This lengthwise rail, of which 100 are needed a year, spans the 610 mm between two cross members in the open frame of a 25 kg paddy mower that is rained on and hosed down. In its hardest place two axle housings hang beneath it, 143 mm either side of its middle; each embraces it in a channel 20.2 mm wide and 12 mm deep and pushes up with 245 N, and one of them must be able to shift 10 mm lengthwise to tighten a chain. The wheels stand 105 mm outboard of the rail, so each housing also twists it with 245 x 105 = 25.7 N m; right above each housing a tie plate runs across to the matching rail of the other side, 100 mm away, which is twisted the opposite way when its own wheels are loaded; on rough ground one side may land alone. Other plates, covers and posts are also fixed to its top and sides, at places that the fitter settles during assembly.

The two loads act 162 mm from the ends, so the rail carries 245 x 162 = 39.7 N m between them. The twist passes straight up into the tie plates, so it does not run along the rail; those two plates must stay above the housings. With both sides loaded alike, the two twists cancel there. When this side lands alone, each plate passes its twist on as a pair of forces, 25.7 / 0.1 = 257 N more upward on this rail and as much downward on the other, and this rail carries (245 + 257) x 162 = 81.3 N m.

I choose 20 x 20 slotted profile in 6063-T6, sawn square to 610 mm. It fits the housings' channels with 0.2 mm of play. Its section modulus is about 730 mm³, which gives 54 MPa with both sides loaded and 111 MPa with one side alone, against a yield of about 170.

A plain tube would be as strong, but every fixing would need a drilled hole, and the sliding housing a milled slot. Here a 6 mm slot runs along all four sides and holds M5 nuts anywhere along it. They are too wide for its mouth, so all of them are slid in from an end before the rail goes between its cross members. The housing slides once its screws are eased, and the fitter places the plates and posts without marking out. One saw cut at each end is the only machining. The anodised surface stands the wet.

The part in build123d (millimetres):

```python
"""Inner rail."""

from functools import cache
from build123d import *

PROFILE, PROFILE_R = 20, 1.5
SLOT_W, SLOT_LIP, SLOT_ROOM, SLOT_DEPTH, CORE_BORE = 6, 2, 12, 6, 4.2
FRAME_L = 650
HALF = PROFILE / 2
INNER_L = FRAME_L - 2 * PROFILE


@cache
def profile_section():
    under_lip = HALF - SLOT_LIP
    flank = [(HALF, SLOT_W / 2), (under_lip, SLOT_W / 2), (under_lip, SLOT_ROOM / 2), (under_lip - 1, SLOT_ROOM / 2), (HALF - SLOT_DEPTH, SLOT_W / 2)]
    with BuildSketch() as section:
        RectangleRounded(PROFILE, PROFILE, PROFILE_R)
        with PolarLocations(0, 4):
            Polygon(*flank, *[(x, -y) for x, y in reversed(flank)], align=None, mode=Mode.SUBTRACT)
        Circle(CORE_BORE / 2, mode=Mode.SUBTRACT)
    return section.sketch


length = INNER_L

with BuildPart() as bar:
    extrude(Pos(0, 0, -length / 2) * profile_section(), length)

result = bar.part
```
